Five push-buttons on a drive's front panel work five small switches on a board behind it. Design what the finger presses. Datum: the back of the panel, at the middle button.

- Panel: 1.5 mm thick, with five 4.5 mm holes in a row at 6.8 mm pitch.
- Board: its face lies 6.3 mm behind the panel's back. The switches stand 2.5 mm high, one behind each hole.
- A digit display begins 5.5 mm above the row's centre line.
- No switch may be held down at rest, and each button must work alone.
- No screws or glue; panel and board are screwed together and may trap the part.
- A cabinet at up to 40 °C, greasy fingers.
- 3,000 a year.

Five loose buttons would be fiddly to fit, so all five are one piece of silicone, pressed in a hot mould. The switches' own springs push the keys back; the rubber, held only near its two ends, is too soft to add much.

The keys are 4 mm across, which leaves 0.25 mm round each in its hole, and stand 2 mm proud of the panel. They grow from a web 39 x 6 mm and 0.8 mm thick, thin so that it pulls only lightly on the keys beside the one that is pressed. It still takes them along, perhaps until their stems rest on their switches; whether the neighbour's switch stays free has to be tested. At 3 mm to either side of the row, the web stays clear of the display.

Behind each key a 3.8 mm stem ends 0.15 mm short of its switch, so nothing is pressed at rest. Two feet, 17.5 mm either side of the middle, reach 6.6 mm back, 0.3 mm more than the space to the board. Closing the panel squeezes them, and they hold the web against it.

The part in FreeCAD (millimetres):

```python
"""Keypad. Five keys on a web that two feet hold against the back of the panel, at z = 0; each has a stem down to its switch.

x and y start from the panel's middle, so the middle key stands at (1, -10.5); +z points to the finger."""

import math
import FreeCAD as App
import Part
from FreeCAD import Vector


def slope(degrees):
    return math.tan(math.radians(degrees))


PANEL_T = 1.5
WINDOW_AT = (1, 1.5)
KEY_D, KEY_PROUD, KEYS = 4, 2, [(WINDOW_AT[0] + 6.8 * k, -10.5) for k in range(-2, 3)]
POST_H = 6.3
SWITCH_H = 2.5


def pins(spots, diameter, start, end, draft):
    """Round bosses from start to end, narrowing by the draft."""
    length = abs(end - start)
    direction = Vector(0, 0, 1 if end > start else -1)
    return [
        Part.makeCone(diameter / 2, diameter / 2 - length * slope(draft), length, Vector(x, y, start), direction)
        for x, y in spots
    ]


def pad(centre, size, radius, start, end):
    """Rounded rectangle drawn from start to end."""
    height = abs(end - start)
    corner = Vector(centre[0] - size[0] / 2, centre[1] - size[1] / 2, min(start, end))
    box = Part.makeBox(size[0], size[1], height, corner)
    return box.makeFillet(radius, [e for e in box.Edges if e.BoundBox.ZLength > height / 2])


KEYPAD_WEB, KEY_STEM_D, KEY_PLAY = 0.8, 3.8, 0.15  # the play keeps the stems off their switches
KEYPAD_FEET = [(KEYS[2][0] + side * 17.5, KEYS[2][1]) for side in (-1, 1)]

keypad = pad(KEYS[2], (39, 6), 1.5, 0, -KEYPAD_WEB)
keypad = keypad.multiFuse(pins(KEYS, KEY_D, 0, PANEL_T + KEY_PROUD, draft=3)).removeSplitter()
key_rims = [e for e in keypad.Edges if e.CenterOfMass.z > PANEL_T + KEY_PROUD - 0.001]
keypad = keypad.makeFillet(0.7, key_rims)
stems = pins(KEYS, KEY_STEM_D, -KEYPAD_WEB, SWITCH_H + KEY_PLAY - POST_H, draft=3)
feet = pins(KEYPAD_FEET, 2.6, -KEYPAD_WEB, -POST_H - 0.3, draft=3)
keypad = keypad.multiFuse(stems + feet).removeSplitter()

result = keypad
Part.show(result)
```
